The flight camera of a quadcopter hangs between two side plates; this is the right one. Measured from the camera's tilt axis, aft and up, the deck lies 16 mm below and takes M3 screws at 4 and 14 mm aft. The top plate's underside is 5.5 mm above, with an M3 screw at 21 mm aft. Each M3 screw enters 3.5 mm. Beside the side plate, the deck ends 1.3 mm ahead of the axis and the top plate begins 17 mm aft of it. The side plate's mid-plane is 14 mm from the craft's centre. On its inner face it holds a disc, 22.4 mm across and 1.5 mm thick, with a flat 10.2 mm from its centre, turned 20° nose up. The disc has two M2 screws at 8.8 mm radius. From outside, a key must reach two M2 camera screws with 5 mm washers, 5.7 mm apart, over ±25° of tilt. An M2 screw for a cross tie passes 5.5 mm aft and 13.3 mm up. The nose meets branches and ground first. 1,500 a year.

Three M3 screws have to bite into the plate's edges, where a laminate would split, so I mill it from 7075-T6. At 4.5 mm thick there is 0.75 mm of metal on each side of those threads. That is thin, and a hard nose strike may tear one out. The lower two go right through a rail about 3.5 mm high into the openings above it, so the screws grip over nearly its full height.

The disc's seat is 1.5 mm deep with 0.1 mm of play, a matching flat and a chamfered rim. It leaves a 3 mm floor for the two M2 threads. A sight hole through the floor, 16.6 mm long and 11.4 mm wide, clears the camera screws and washers through their whole swing.

A round rim of 17.6 mm radius surrounds the seat at the front. A large window and a small slot behind the seat, and a crescent below it, take out weight. The seat, windows and flat holes are all cut from the inner face in one set-up; only the edge threads need a jig.

The part in CadQuery (millimetres):

```python
"""Right cheek."""

from math import atan2, cos, degrees, hypot, radians, sin, sqrt
import cadquery as cq

m2_clear = 2.2
lead_in = 0.4
standoff_h = 21.5
motor_x = 92
window_r = 0.8
cheek_screws_x = (-137, -127)
mount_pitch = 28  # the top plate's M3 screws, fore and aft
mount_x = -motor_x - mount_pitch / 2
camera_x = -141
camera_up = 16
camera_tilt = 20
cheek_t = 4.5
cheek_top = standoff_h - camera_up
rim_centre, rim_r, toe_x, step_r = (4, -1.7), 17.6, -2.6, 1.3
cheek_tail = [(6.8, 15.9, 3), (15.2, 8, 2.5), (15.2, cheek_top, step_r), (25.5, cheek_top, 0.5), (25.5, -2.5, 3), (17, -camera_up, 0)]
cheek_window = [(0, 3.5, 0), (21.5, 1.5, 1.5), (23, -2, 1.5), (16.3, -12.5, 1.5), (0, -12.5, 0)]
cheek_eye = ((12, 7), (13.3, 5.2), 2)
sight_r, sight_w, sight_corner = 8.3, 11.4, 3
crescent_w, crescent_from = 2, 244
tie_at = (5.5, 13.3)
ring_r, ring_t, ring_play, ring_screw_r = 11.2, 1.5, 0.1, 8.8  # the disc
ring_flat, ring_corner = 10.2, 3  # clocks the disc in its seat
cheek_taps = [*[(x - camera_x, -camera_up, 1, 4.9) for x in cheek_screws_x], (mount_x - mount_pitch / 2 - camera_x, cheek_top, -1, 6.5)]
SIDES = (-1, 1)


def polar(r, angle):
    return (r * cos(radians(angle)), r * sin(radians(angle)))


def blend(plate, corners):
    """Rounds the upright edges of a plate, cheek_t thick, at corners (x, y, radius)."""
    for x, y, r in corners:
        plate = plate.edges(cq.selectors.NearestToPointSelector((x, y, cheek_t / 2))).fillet(r)
    return plate


ring_screws = [polar(ring_screw_r, 90 * side - camera_tilt) for side in SIDES]


def ring_disc(grow=0):
    """The disc, with its flat toward -x."""
    r, flat = ring_r + grow, ring_flat + grow
    half = sqrt(r ** 2 - flat ** 2)
    return (
        cq.Workplane("XY")
        .moveTo(-flat, -half)
        .threePointArc((r, 0), (-flat, half))
        .close()
        .extrude(ring_t)
        .edges("|Z")
        .fillet(ring_corner + grow)
    )


def make_window():
    """The window behind the disc, which runs out into a crescent below it."""
    top = cheek_window[0][1]
    floor = cheek_window[-1][1]
    slope = (cheek_window[1][1] - top) / cheek_window[1][0]
    tip_x = (sqrt(ring_r ** 2 * (1 + slope ** 2) - top ** 2) - slope * top) / (1 + slope ** 2)
    tip = (tip_x, top + slope * tip_x)
    outer_r = ring_r + crescent_w / 2 + crescent_w / 2
    end_x, end_y = polar(ring_r + crescent_w / 2, crescent_from)
    cap_x, cap_y = polar(crescent_w / 2, crescent_from - 90)
    corners = cheek_window[1:-1]

    window = (
        cq.Workplane("XY")
        .moveTo(*polar(ring_r, crescent_from))
        .threePointArc((end_x + cap_x, end_y + cap_y), polar(outer_r, crescent_from))
        .threePointArc((0, -outer_r), (sqrt(outer_r ** 2 - floor ** 2), floor))
    )
    for x, y, _ in reversed(corners):
        window = window.lineTo(x, y)
    window = (
        window.lineTo(*tip)
        .threePointArc(polar(ring_r, -45), polar(ring_r, crescent_from))
        .close()
        .extrude(cheek_t)
    )
    return blend(window, [*corners, (*tip, window_r)])


def make_right_cheek():
    """Lies on its outer face, with the tilt axis as z and the disc's seat on top. x runs aft and y up."""
    cx, cy = rim_centre
    toe = (toe_x, cy - (rim_r ** 2 - (toe_x - cx) ** 2) ** 0.5)
    outline = (
        cq.Workplane("XY")
        .moveTo(*toe)
        .threePointArc((cx - rim_r, cy), (cx, cy + rim_r))
    )
    for x, y, _ in cheek_tail:
        outline = outline.lineTo(x, y)
    cheek = outline.lineTo(toe_x, -camera_up).close().extrude(cheek_t)
    cheek = blend(cheek, [*cheek_tail[:-1], (toe_x, -camera_up, step_r)])

    seat = (
        ring_disc(ring_play)
        .rotate((0, 0, 0), (0, 0, 1), -camera_tilt)
        .translate((0, 0, cheek_t - ring_t))
    )
    cheek = cheek.cut(seat)
    rim = cheek.faces(">Z").val().innerWires()[0]
    cheek = cheek.newObject(rim.Edges()).chamfer(lead_in)

    cheek = cheek.cut(make_window())
    (x0, y0), (x1, y1), eye_w = cheek_eye
    eye = (
        cq.Workplane("XY")
        .center((x0 + x1) / 2, (y0 + y1) / 2)
        .slot2D(hypot(x1 - x0, y1 - y0) + eye_w, eye_w, degrees(atan2(y1 - y0, x1 - x0)))
        .extrude(cheek_t)
    )
    cheek = cheek.cut(eye)

    half_w = sight_w / 2
    half_l = sqrt(sight_r ** 2 - half_w ** 2)
    sight = (
        cq.Workplane("XY")
        .moveTo(-half_l, -half_w)
        .lineTo(half_l, -half_w)
        .threePointArc((sight_r, 0), (half_l, half_w))
        .lineTo(-half_l, half_w)
        .threePointArc((-sight_r, 0), (-half_l, -half_w))
        .close()
        .extrude(cheek_t)
        .edges("|Z")
        .fillet(sight_corner)
        .rotate((0, 0, 0), (0, 0, 1), -camera_tilt)
    )
    cheek = cheek.cut(sight)

    cheek = cheek.cut(cq.Workplane("XY").pushPoints(ring_screws).circle(2 / 2).extrude(cheek_t))  # M2
    cheek = cheek.cut(cq.Workplane("XY").pushPoints([tie_at]).circle(m2_clear / 2).extrude(cheek_t))
    for x, y, way, depth in cheek_taps:
        tap = cq.Workplane("XZ", origin=(x, y, cheek_t / 2)).circle(3 / 2).extrude(-way * depth)  # M3
        cheek = cheek.cut(tap)
    return cheek


result = make_right_cheek()
```
